This gear raises and lowers a gantry's lift column, which must reach 1 m/s.

- Rack on the column: module 1.5, 20° pressure angle, 14 mm wide, hardened, lying in a groove whose mouth is 20 mm wide.
- Drive: a splined shaft, ISO 14, 6 x 11 x 14, turning at up to 429 rpm with a peak of 20 N m.
- Support: two 6804 ball bearings (20 x 32 x 7 mm), one on each side. Their inner faces stand 13.5 mm from the rack's middle plane, and their inner rings turn with the gear.

The distance to the rack can be adjusted at assembly. The load hangs on these teeth all the time, and felt wicks oil them. We need 20 a year.

At 429 rpm, 30 teeth of module 1.5 give π x 45 x 429 / 60 = 1,011 mm/s; 29 teeth would give 977 mm/s and fall short. The peak tooth force is 20 / 0.0225 = 889 N. Over the rack's 14 mm that bends the teeth with roughly 120 MPa, modest for 42CrMo4. The flanks are induction-hardened against wear.

The toothed rim is 15 mm wide, so it covers the rack and clears the groove's mouth by 2.5 mm a side. From there the body tapers in cones to 23 mm shoulders for the bearings. The cones begin at 34 mm diameter, below the 41.25 mm tooth root, so the hob runs out freely.

Journals of 20.012 mm are part of the same piece and press into the inner rings. The spline runs right through, so the shaft can enter from the drive side.

The model, in FreeCAD:

```python
"""Pinion."""

import math

import FreeCAD as App
import Part
from FreeCAD import Vector

BOTH = (-1, 1)
LEAD_IN = 0.5
TIGHT = 0.012
PULLEY_W = 26
BEARING_BORE = 20
BEARING_W = 7
ROOM = PULLEY_W / 2 + 0.5  # from the gear's middle to the bearings
JOURNAL_R = (BEARING_BORE + TIGHT) / 2
SPLINE_ROOT, SPLINE_D, SPLINE_KEY = 11, 14, 3  # ISO 14, 6 x 11 x 14
MODULE, PINION_TEETH, PINION_W, BACKLASH = 1.5, 30, 15, 0.15
PINION_R = MODULE * PINION_TEETH / 2
ORIGIN, AXIS = Vector(0, 0, 0), Vector(0, 0, 1)


def turned(points):
    """Revolves an outline of (radius, z) about z."""
    corners = [Vector(r, 0, z) for r, z in points]
    return Part.Face(Part.makePolygon(corners + corners[:1])).revolve(ORIGIN, AXIS, 360)


def spline_section():
    root, tip = SPLINE_ROOT / 2, SPLINE_D / 2
    root_angle, tip_angle = math.asin(SPLINE_KEY / 2 / root), math.asin(SPLINE_KEY / 2 / tip)
    spot = lambda r, angle: Vector(r * math.cos(angle), r * math.sin(angle), 0)
    edges = []
    for k in range(6):
        key, following = math.radians(60 * k), math.radians(60 * (k + 1))
        a, b = spot(root, key - root_angle), spot(tip, key - tip_angle)
        c, d = spot(tip, key + tip_angle), spot(root, key + root_angle)
        edges += [
            Part.makeLine(a, b),
            Part.Arc(b, spot(tip, key), c).toShape(),
            Part.makeLine(c, d),
            Part.Arc(d, spot(root, (key + following) / 2), spot(root, following - root_angle)).toShape(),
        ]
    return Part.Face(Part.Wire(edges))


def wheel_blank(radius, width=PULLEY_W):
    """A wheel with a bearing journal on each side; a narrow one runs out to them in cones."""
    half = [(radius, width / 2), (11.5 + (PULLEY_W - width) / 2, width / 2), (11.5, ROOM), (JOURNAL_R, ROOM), (JOURNAL_R, ROOM + BEARING_W - LEAD_IN), (JOURNAL_R - LEAD_IN, ROOM + BEARING_W), (0, ROOM + BEARING_W)]
    return [(r, -z) for r, z in reversed(half)] + half


def pinion_gaps():
    """Involute gaps of 20 degrees; a tooth points along +x."""
    pressure = math.radians(20)
    base, root, top = PINION_R * math.cos(pressure), PINION_R - 1.25 * MODULE, PINION_R + MODULE + 0.3
    involute = lambda angle: math.tan(angle) - angle
    half = lambda r: (math.pi * MODULE / 2 + BACKLASH) / (2 * PINION_R) - involute(pressure) + involute(math.acos(min(base / r, 1)))
    spot = lambda r, side: Vector(r * math.cos(half(r)), side * r * math.sin(half(r)), 0)
    flanks = []
    for side in BOTH:
        flank = Part.BSplineCurve()
        flank.interpolate([spot(base + (top - base) * k / 5, side) for k in range(6)])
        flanks.append(flank.toShape())
    gap = Part.Face(Part.Wire([
        Part.makeLine(spot(root, -1), spot(base, -1)),
        flanks[0],
        Part.makeLine(spot(top, -1), spot(top, 1)),
        flanks[1],
        Part.makeLine(spot(base, 1), spot(root, 1)),
        Part.makeLine(spot(root, 1), spot(root, -1)),
    ]))
    return [gap.rotated(ORIGIN, AXIS, (180 + 360 * k) / PINION_TEETH) for k in range(PINION_TEETH)]


piece = turned(wheel_blank(PINION_R + MODULE, PINION_W))
piece = piece.cut([gap.extrude(Vector(0, 0, side * ROOM)) for gap in pinion_gaps() for side in BOTH])

bore = spline_section().extrude(Vector(0, 0, 2 * (ROOM + BEARING_W)))
piece = piece.cut(bore.translated(Vector(0, 0, -ROOM - BEARING_W)))

result = piece.removeSplitter()
Part.show(result)
```
